The back of a rolling electrical cabinet needs a closure for an opening 840 mm wide and 620 mm high between aluminium profiles, through which a control box 265 mm wide and 380 mm high can be taken out upright. The datum lies in the closure's outer face, midway across and 309.5 mm above the lower profile: M6 nut slots run along both horizontal profiles 18 mm behind it, corner brackets fill 40 × 40 mm of every corner, a snap-in mains inlet of 27.3 × 19.8 mm sits at (−380, −200), an M16 cable gland at (−380, −30), the protective earth leads from the terminal block and to the service cover end in M5 ring lugs on the inner side at (−375, −130) and (375, −130), and a service cover brings M4 screws at all eight outer points of the grid x 0, ±341 and y 0, ±261. It is used indoors, and 150 a year are made.

At 150 a year a laser and a press brake need no special tools. The panel is 1.5 mm DC01, powder coated, 839 × 619 mm, so it drops into the opening with 1 mm of play each way.

Four flanges 30 mm deep stiffen it, which matters because the hatch takes out most of the sheet. The upper and lower ones carry 7 mm holes 18 mm behind the face, over the slots. All flanges stop 46 mm from the corners and so clear the 40 mm brackets.

The hatch is 660 × 500 mm with 10 mm corners. The control box passes with 120 mm to spare in height, room to lift it over the sill. The cover's screw centres stay 11 mm outside the edge.

A 1.5 mm sheet holds only two turns of an M4 thread, so the eight holes are 5.4 mm, for clinch nuts. Inlet and gland share the strip beside the hatch and stay in place when it is open.

The coating insulates, and a loose mains wire could make the panel live. Two M5 × 16 weld studs, which the program does not draw, must therefore go on the inner face at (±375, −130) before coating, with their threads masked: one earths the panel, the other passes the earth on to the cover.

The part in build123d (millimetres):

```python
"""Rear panel."""

from build123d import *

WIDTH, HEIGHT, TABLE, CASTOR, CASTOR_PLATE = 1000, 800, 10, 80, 10
POST = 80
RAIL = 40
FRAME_Z = (CASTOR + CASTOR_PLATE, HEIGHT - TABLE)
SPAN = WIDTH - 2 * POST
OPENING = FRAME_Z[1] - FRAME_Z[0] - 2 * RAIL
SHEET, BEND, RELIEF, PANEL_PLAY = 1.5, 1.5, 2, 1
PANEL, PANEL_SET_IN, PANEL_SCREW_X = (SPAN - PANEL_PLAY, OPENING - PANEL_PLAY, 30, 46), 2, 300  # width, height, flanges, their distance from the corners
PENDANT_GLAND_AT, INLET_AT, INLET = (-380, -30), (-380, -200), (27.3, 19.8)  # on the rear panel
HATCH, HATCH_LAP, CLINCH = (660, 500), 22, 5.4
HATCH_SCREWS = [(i * (HATCH[0] + HATCH_LAP) / 2, j * (HATCH[1] + HATCH_LAP) / 2) for i in (-1, 0, 1) for j in (-1, 0, 1) if i or j]
CUT, KEEP = Mode.SUBTRACT, Mode.INTERSECT


def disc(d, z0, z1, mode=Mode.ADD):
    with Locations((0, 0, (z0 + z1) / 2)):
        Cylinder(d / 2, abs(z1 - z0), mode=mode)


def block(x0, x1, y0, y1, z0, z1, mode=Mode.ADD):
    with Locations(((x0 + x1) / 2, (y0 + y1) / 2, (z0 + z1) / 2)):
        Box(abs(x1 - x0), abs(y1 - y0), abs(z1 - z0), mode=mode)


def slab(w, h, r, z0, z1, at=(0, 0), mode=Mode.ADD):
    with BuildSketch(Plane.XY.offset(z0)) as outline:
        with Locations(at):
            RectangleRounded(w, h, r)
    extrude(outline.sketch, z1 - z0, mode=mode)


def spaced(count, first=0):
    return [first + k * 360 / count for k in range(count)]


def tray(width, height, depth, set_back):
    outer = BEND + SHEET
    block(-width / 2, width / 2, -height / 2, height / 2, -SHEET, 0)
    for angle, edge, length in zip(spaced(4), (width / 2, height / 2) * 2, (height, width) * 2):
        half = length / 2 - set_back
        with Locations(Rot(0, 0, angle)):
            block(edge - outer, edge, -half, half, -SHEET, 0, CUT)
            for side in (-1, 1):
                block(edge - outer - 1, edge, side * half, side * (half + relief_width(set_back)), -SHEET, 0, CUT)
        with BuildSketch(Plane.XZ.rotated((0, 0, angle))) as flange:
            with Locations((edge - outer, -outer)):
                Circle(outer)
                Circle(BEND, mode=CUT)
                Rectangle(outer, outer, align=Align.MIN, mode=KEEP)
            with Locations((edge, -outer)):
                Rectangle(SHEET, depth - outer, align=Align.MAX)
        extrude(flange.sketch, half, both=True)


def relief_width(set_back):
    """Flanges that nearly meet share one square notch; others end at a slot."""
    return set_back if set_back < 10 else RELIEF


def panel_seats(shim=0):
    """Where a panel is screwed to the rails' slots, with z toward its middle. It stands on the lower rail, and shims fill the play at the upper one."""
    return [Plane((x, y, PANEL_SET_IN - RAIL / 2), x_dir=(1, 0, 0), z_dir=(0, -y, 0)).location for y in (-PANEL[1] / 2, PANEL[1] / 2 + shim) for x in (-PANEL_SCREW_X, PANEL_SCREW_X)]


def panel():
    tray(*PANEL)
    with Locations(*panel_seats()):
        disc(7, 0, SHEET, CUT)


with BuildPart() as rear:
    panel()
    with Locations(PENDANT_GLAND_AT):
        disc(16.5, -SHEET, 0, CUT)
    with Locations(INLET_AT):
        Box(INLET[0] + 0.2, INLET[1] + 0.2, 2 * SHEET, mode=CUT)  # IEC 60320 C14
    slab(*HATCH, 10, -SHEET, 0, mode=CUT)
    with Locations(*HATCH_SCREWS):
        disc(CLINCH, -SHEET, 0, CUT)

result = rear.part
```
